Two identical plain bearings guide the spear rod of a water turbine, one in mid-stream and one beside the rod's gland. With 40 turbines a year we need 80.

The rod is stainless steel, 39.92 mm in diameter. It slides 64 mm at 2.7 mm/s and does not turn. The bearings work in slightly silty water, and neither oil nor grease is allowed there. The rod's thrust goes along its axis, so they carry only weight and small side forces.

Both seats are iron, bored 50 mm and 60 mm deep to a shoulder. At the gland the packing lies against the bearing's open end and holds it in. In mid-stream that end is free, and the closing rod drags toward it. There a radial M6 hole enters the seat at half its depth; its set screw reaches to 23.5 mm from the axis.

The rod slides slowly and lightly loaded, but with only water to wet it. Phosphor bronze runs against stainless steel in those conditions without seizing and does not rust. A plain sleeve turned from bar is enough for 80 a year.

It is 60 mm long, so it fills the seat and gives the packing a flat end to bear on. The outside is 50.05 mm, a 0.05 mm press in the 50 mm seat. Pressing squeezes the bore, so I turn it to 40.05 mm. It closes to about 40 mm and leaves the rod some 0.08 mm of play. Turned to 40 mm at the start, it would lose more than half of that play.

A groove 7 mm wide and 47 mm in diameter runs round the middle. In mid-stream the M6 screw's tip stands in it and keeps the bush from being dragged out. As the groove goes all the way round, the bush can be pressed in at any angle. About 3.5 mm of wall remains beneath it.

CAD program (CadQuery, mm):

```python
"""Rod bush."""

import cadquery as cq

ROD_D = 40
BUSH_D = 50
ROD_BUSH_L = 60
BUSH_TIGHT, BUSH_OVER = 0.05, 0.05  # a bush is bored E6, and closes to H7 as it is pressed in
BUSH_GROOVE_D = 47
BUSH_GROOVE_W = 7

d = ROD_D
length = ROD_BUSH_L

inner, outer, near = (d + BUSH_OVER) / 2, (BUSH_D + BUSH_TIGHT) / 2, (length - BUSH_GROOVE_W) / 2
groove = (
    cq.Workplane("XY")
    .workplane(offset=near)
    .circle(BUSH_D)
    .circle(BUSH_GROOVE_D / 2)
    .extrude(BUSH_GROOVE_W)
)
sleeve = (
    cq.Workplane("XY")
    .circle(outer)
    .circle(inner)
    .extrude(length)
    .edges("%CIRCLE")
    .edges(cq.selectors.RadiusNthSelector(-1))
    .chamfer(1)
    .edges("%CIRCLE")
    .edges(cq.selectors.RadiusNthSelector(0))
    .chamfer(0.5)
    .cut(groove)
)

result = sleeve
```
